- Outer side wall of a tow tractor's chassis. It ties rear wheel, platform, battery bay and front hood together.
- Datum: x forward from the column's rear wall, z up from the floor. The wall's outer face is 430 mm from the centreline.
- Rear wheel: 220 mm diameter, axle at x 25, z 110. It is fitted from below.
- A bent fender over the wheel is welded to the wall's inner face. Its rear is at x -123 and its top at z 258, with an outside radius of 123 mm between them.
- The column stands on the wall at z 258, from x 0 to 245. The platform's sill is at z 174, up to x 797, where an upright post meets the wall.
- The pan's underside is at z 50. It ends at x 1,043 under a cross wall 3.04 mm thick, which rises from it and meets the side wall's inner face.
- The hood's edge is level at z 1,025 up to x 850, then passes (1,062, 988), (1,200, 855) and (1,279, 524), and leans 5° forward down to z 50.
- A battery 180 mm thick and 420 mm high leaves sideways, centred at x 939, from z 177.
- A removable side panel, 1.9 mm thick, closes the battery's opening. It runs from x 799 and z 82 up to z 959.5. Above and in front it lies 2.5 mm inside a curve through (800, 962), (947, 936), (1,093, 795) and (1,162, 507), which then leans 5° forward.
- Three 19.05 mm square bars pass through at x 175, 600 and 1,020, centred at z 63.4. The front one presses down with 3,700 N.
- Dry halls, rough use. 240 a year.

One flat piece can meet all these neighbours, so the wall is laser-cut from 3.04 mm S235 and needs no bends. Cutting it whole keeps wheel, bars and hood edge in register without a joint between them.

The battery needs the big opening, and the side panel that closes it sets its outline. The opening runs from z 80 to 962 and is about 366 mm wide at mid-height, open at the rear where the post closes it. What remains is a hoop: 63 mm deep at the top, about 118 mm wide in front and 30 mm high at the bottom.

The wheel's slot has a radius of 116 mm, 6 mm more than the tyre, and is open below so that the wheel drops out.

The bars get square holes of 19.55 mm, and each bar rests on its hole's lower edge. The front one bears with 3,700 / (19 × 3.04) = 64 MPa. Only 3.9 mm of sheet lies under it, so the bars must be welded in and the pan must back that edge.

The 30 mm strip under the opening can't carry the front bar alone. Held only at x 797 and 1,200, it would take 204 Nm at its front end, where there is no pan: 204,000 / (3.04 × 30² / 6) = 447 MPa, against a yield of 235. So the strip must be welded to the cross wall over its whole height. That wall stands 20 mm from the bar's middle, which leaves at most 3,700 × 20 / 456 = 162 MPa.

The model, in FreeCAD:

```python
"""Side frame. x and z are measured from the brief's datum; y = 0 is the middle of the sheet, 428.5 mm from the tractor's centreline."""

import math
import FreeCAD as App
import Part
from FreeCAD import Vector


def sin(angle):
    return math.sin(math.radians(angle))


def cos(angle):
    return math.cos(math.radians(angle))


def tan(angle):
    return math.tan(math.radians(angle))


SHEET = 3.04
KEEL_Z, STEP_Z, SILL_Z = 50, 95, 174
AXLE_X, WHEEL_R = 25, 110
WHEEL_GAP = 6
FENDER_Z = 258
FENDER_R = 123
KNEE_END = 797
KNEE_Z = 962
PANEL_Z = 80
BAND_Z = 1025
LEAN = 5
TURNS = (20, 68, 90 - LEAN)
ARCH = (850, BAND_Z, 620, 235, 1150)
SEAM = (800, KNEE_Z, 430, 250, 1000)
COLUMN_X = 245
BAR = 19.05
BAR_PLAY = 0.25
OUTRIGGER_X = (175, 600, 1020)
OUTRIGGER_Z = STEP_Z - SHEET - 1.5 * BAR


def line(*points):
    """Straight edges through points (x, z) on the sheet's near face."""
    return Part.makePolygon([Vector(x, -SHEET / 2, z) for x, z in points]).Edges


def arc(*points):
    """An arc through three points (x, z) on the sheet's near face."""
    return [Part.Arc(*[Vector(x, -SHEET / 2, z) for x, z in points]).toShape()]


def plate(edges):
    """The sheet within a closed run of edges."""
    return Part.Face(Part.Wire(edges)).extrude(Vector(0, SHEET, 0))


def hood_line(curve, rear, foot):
    """All that lies under and behind a hood curve, from x = rear and down to z = foot."""
    x, z, *radii = curve
    edges = line((rear, z), (x, z))
    for r, a, b in zip(radii, (0, *TURNS), TURNS):
        points = [(x + r * (sin(c) - sin(a)), z + r * (cos(c) - cos(a))) for c in (a, (a + b) / 2, b)]
        edges += arc(*points)
        x, z = points[-1]
    edges += line((x, z), (x + (z - foot) * tan(LEAN), foot), (rear, foot), (rear, curve[1]))
    return plate(edges)


hood = hood_line(ARCH, KNEE_END, KEEL_Z).cut(hood_line(SEAM, KNEE_END - 1, PANEL_Z))

# lower panel, with the wheel's opening and the rounded fender
opening_r = WHEEL_R + WHEEL_GAP
rear_x, front_x = AXLE_X - opening_r, AXLE_X + opening_r
bend_z = FENDER_Z - FENDER_R
panel = plate(
    arc((rear_x, WHEEL_R), (AXLE_X, WHEEL_R + opening_r), (front_x, WHEEL_R))
    + line(
        (front_x, WHEEL_R),
        (front_x, KEEL_Z),
        (KNEE_END, KEEL_Z),
        (KNEE_END, SILL_Z),
        (COLUMN_X, SILL_Z),
        (COLUMN_X, FENDER_Z),
        (0, FENDER_Z),
    )
    + arc((0, FENDER_Z), (-FENDER_R * sin(45), bend_z + FENDER_R * cos(45)), (-FENDER_R, bend_z))
    + line((-FENDER_R, bend_z), (-FENDER_R, KEEL_Z), (rear_x, KEEL_Z), (rear_x, WHEEL_R))
)

frame = hood.fuse(panel).removeSplitter()

hole = BAR + 2 * BAR_PLAY
for x in OUTRIGGER_X:
    # an outrigger lies on its hole's lower edge
    corner = Vector(x - hole / 2, -SHEET, OUTRIGGER_Z + BAR_PLAY - hole / 2)
    frame = frame.cut(Part.makeBox(hole, 2 * SHEET, hole, corner))

result = frame
Part.show(result)
```
